A fuel tank slides into an aircraft's belly like a drawer, and it needs a floor to slide and rest on.

Coordinates: x forward, y from the middle, z up. The tank is a stiff moulded box, 400 long, 176 wide and 195 high, with 28 mm corner radii. It stands from x -298 to 102 with its underside at z 345. Three frames offer level sills at z 341, each flat over a width of 136: at x -247 to -243, -36 to -30 and 124 to 130. Behind them a closed frame has its front face at x -349, with two slots 24.25 wide and 4.25 high, centred at y ±36 and z 343.

Full, the tank weighs 10 kg; a hard landing makes that 740 N. Petrol may spill on the floor. Yearly need: 40.

The sills and the tank leave 4 mm, which suits a sheet of birch plywood, laser-cut and varnished against fuel.

The floor is 124 wide. That covers the tank's flat underside of 120 and stays on the flat 136 of each sill. It runs 479 mm, from the closed frame to the front of the last sill. Two tabs fill the rear slots, and glue holds it on the sills.

Two round-ended holes of 70 x 60 lighten it. Both lie between frames, so the sheet is whole wherever it is supported. The longest bay is 207 mm. If the landing load were spread evenly under the tank, the strips beside the hole in that bay would see about 58 MPa, close to the plywood's strength along its face grain. So the face grain must run fore and aft: across it, thin three-ply sheet is several times weaker. I count on the tank's deep side walls to bridge the bay and press on the floor at the frames; a drop test should confirm it.

CAD program (CadQuery, mm):

```python
"""Tank floor. Its x and y are the aircraft's; z = 0 is the middle of the sheet, which lies at the aircraft's z 343."""

import cadquery as cq

PLY, THICK_PLY, FIREWALL_PLY = 4, 6, 9
FIREWALL_X = -575
FRAMES = {  # x of the middle, thickness, top of an open frame
    "nose": (793, 6, 393),
    "ballast": (678, THICK_PLY, 334),
    "bay": (472, PLY, 441),
    "payload": (345, PLY, 460),
    "hatch": (127, THICK_PLY, None),
    "wing": (-33, THICK_PLY, None),
    "front gear": (-245, 4, 548),
    "rear gear": (-352, THICK_PLY, None),
    "firewall": (FIREWALL_X + FIREWALL_PLY / 2, FIREWALL_PLY, None),
}
TAB = 24
DECK_TAB_Y = 36
TANK_FLOOR_WIDTH = 124


def frame_faces(name):
    x, thickness, _ = FRAMES[name]
    return x - thickness / 2, x + thickness / 2


def tabs(frame, *places):
    """Tabs that fill a frame's slots."""
    return (
        cq.Workplane("XY")
        .pushPoints([(FRAMES[frame][0], place) for place in places])
        .rect(FRAMES[frame][1], TAB)
        .extrude(PLY / 2, both=True)
    )


start, end = frame_faces("rear gear")[1], frame_faces("hatch")[1]
floor = (
    cq.Workplane("XY")
    .pushPoints([((start + end) / 2, 0)])
    .rect(end - start, TANK_FLOOR_WIDTH)
    .pushPoints([(-137, 0), (45, 0)])
    .slot2D(70, 60)
    .extrude(PLY / 2, both=True)
    .union(tabs("rear gear", DECK_TAB_Y, -DECK_TAB_Y))
)

result = floor
```
